Each hull of a small catamaran is a formed ASA shell with a battery bay. A cross wall is needed at the bay's front end. It stiffens the shell, stops the batteries from sliding forward and backs a foam block ahead of it.

Inside of the shell at this station, z from the keel's underside, widths from the hull's middle line (inboard / outboard):

- z = 5: 45 / 39 mm, flat floor, corners of about 16 mm radius
- z = 104: 66 / 56 mm, a soft bend
- z = 340: 83 / 66 mm; the inboard side is straight up to z = 329, where it is at 78 mm, and then rounds away over the tunnel between the hulls

Further needs:

- A quay knock presses the batteries on it with 370 N, through a pad 70 mm wide and 120 mm high.
- A lamp's cable crosses at z = 370.
- Bilge water must run aft past it to a drain.
- It stays in for good, in damp salt air.
- 120 a year, for both hulls.

A flat plate that is glued in for good should be of the shell's own plastic: the same adhesive suits both sides, and they expand alike. So I cut it from 5 mm ASA sheet. One cutting file serves both hulls, since the plate can be turned over.

The outline follows the shell's inside with a bond line of 0.5 mm. A formed shell of this width varies by some 0.5 mm, so a plate with only 0.06 mm around it would jam or wipe off its adhesive. With 0.5 mm on either side, a shell that is 0.5 mm narrow still leaves 0.5 mm in all. The plate is set in a gap-filling methacrylate adhesive. At the top inboard corner the shell rounds away and leaves a gap of up to 5 mm over the last 11 mm of height; the edge below that carries the bond. The plate ends at z = 340, 30 mm below the lamp's cable.

At the foot a half-round notch of 15 mm radius lets bilge water through. As water can pass, the plate never has to hold back a flooded bay.

The batteries' 370 N, taken by a strip 120 mm high across some 130 mm, come through a pad 70 mm wide and bend it by 185 × (65 - 17.5) ≈ 8,800 N mm. Over a section modulus of 500 mm³ that is 18 MPa, less than half of ASA's yield.

CAD program (FreeCAD, mm):

```python
"""Fore bulkhead."""

import math
import FreeCAD as App
import Part
from FreeCAD import Vector

PARALLEL_Y = 810
HULL_WALL = 4.75
HULL_EASE = 0.4  # a former's radii are this much over concentric, as the sheet stands proud on an edge
HULL_R = 20
NOSE_R = 23
BOND = 0.5  # a formed shell's width varies by about as much; gap-filling methacrylate fills it
PONTOON_X, FLARE_Y = 412, 1080
CHINE_Z = 103
TOP_Z = 400
KEEL_HALF, CHINE_HALF, TOP_HALF, CHINE_R = 50, 73, 89, 40
STEM_X, KEEL_STEM_Y, CHINE_STEM_Y, TOP_STEM_Y = 414, 1500, 1522, 1547
BULKHEAD_T = 5
BULKHEAD_TOP = 340
FORE_BULKHEAD_Y = 1160
LIMBER_R = 15


def ridge(radius, wall, ease):
    """The radius of an outside edge, a wall further in."""
    return radius - wall + ease * (wall > 0)


def at_height(edges, z):
    """The lengthwise edges at a height."""
    return [e for e in edges
            if all(abs(v.Z - z) < 1e-3 for v in e.Vertexes)
            and abs(e.Vertexes[0].Y - e.Vertexes[-1].Y) > 1]


BILGE_SLOPE = (CHINE_HALF - KEEL_HALF) / CHINE_Z


def water_line(z, half, stem, nose):
    """A level outline of the starboard pontoon: straight aft, two arcs forward, a round nose."""
    inner, outer = PONTOON_X - half, PONTOON_X + half
    ends, middles = [], []
    for x, start, s in ((outer, PARALLEL_Y, 1), (inner, FLARE_Y, -1)):
        dx, dy = s * (x - STEM_X), stem - nose - start
        turn = math.atan2(dy, (dx * dx + dy * dy - nose * nose) / (2 * (dx - nose)) - dx)
        end = Vector(STEM_X + s * nose * math.cos(turn), stem - nose + nose * math.sin(turn), z)
        ends.append(end)
        # the middle of the arc that leaves (x, start) straight ahead and reaches the nose
        across, ahead = end.x - x, end.y - start
        r = (across * across + ahead * ahead) / (2 * across)
        half_turn = math.atan2(abs(across), ahead)
        middles.append(Vector(x + r * (1 - math.cos(half_turn)), start + abs(r) * math.sin(half_turn), z))
    aft = [Vector(inner, FLARE_Y, z), Vector(inner, 0, z), Vector(outer, 0, z), Vector(outer, PARALLEL_Y, z)]
    edges = [Part.LineSegment(a, b).toShape() for a, b in zip(aft, aft[1:])]
    edges.append(Part.Arc(aft[-1], middles[0], ends[0]).toShape())
    edges.append(Part.Arc(ends[0], Vector(STEM_X, stem, z), ends[1]).toShape())
    edges.append(Part.Arc(ends[1], middles[1], aft[0]).toShape())
    return Part.Wire(edges)


def pontoon(wall, y, reach=60):
    """The starboard pontoon as a solid, a wall further in, for a reach fore and aft of y."""
    lead = lambda slope: wall * (math.hypot(1, slope) - slope)
    chine, nose, stem = CHINE_Z + wall / 7, NOSE_R - wall, wall + HULL_EASE / 2 * (wall > 0)
    body = Part.makeLoft([
        water_line(wall, KEEL_HALF - lead(BILGE_SLOPE),
                   KEEL_STEM_Y - lead((CHINE_STEM_Y - KEEL_STEM_Y) / CHINE_Z), nose),
        water_line(chine, CHINE_HALF - wall, CHINE_STEM_Y - stem, nose),
        water_line(TOP_Z, TOP_HALF - wall, TOP_STEM_Y - stem, nose),
    ], True, True)
    stretch = Part.makeBox(4 * TOP_HALF, 2 * reach, TOP_Z + 20,
                           Vector(PONTOON_X - 2 * TOP_HALF, y - reach, -10))
    body = body.common(stretch).Solids[0]
    body = body.makeFillet(CHINE_R - wall, at_height(body.Edges, chine))
    return body.makeFillet(ridge(HULL_R, wall, HULL_EASE), at_height(body.Edges, wall))


def frame(y, top):
    """The inside of the starboard pontoon across y, a bond line small, drawn flat with y up from the keel."""
    left, right = PONTOON_X - 2 * TOP_HALF, PONTOON_X + 2 * TOP_HALF
    section = Part.Face(Part.makePolygon([
        Vector(left, y, -10), Vector(right, y, -10), Vector(right, y, top), Vector(left, y, top),
        Vector(left, y, -10)]))
    outline = pontoon(HULL_WALL + BOND, y).common(section).Faces[0]
    outline = outline.translated(Vector(-PONTOON_X, -y, 0))
    return outline.rotated(Vector(0, 0, 0), Vector(1, 0, 0), -90)


bulkhead = frame(FORE_BULKHEAD_Y + BULKHEAD_T, BULKHEAD_TOP).extrude(Vector(0, 0, BULKHEAD_T))
# a limber hole at its foot
limber = Part.makeCylinder(LIMBER_R, BULKHEAD_T + 2, Vector(0, HULL_WALL + BOND, -1))
bulkhead = bulkhead.cut(limber)

result = bulkhead
Part.show(result)
```
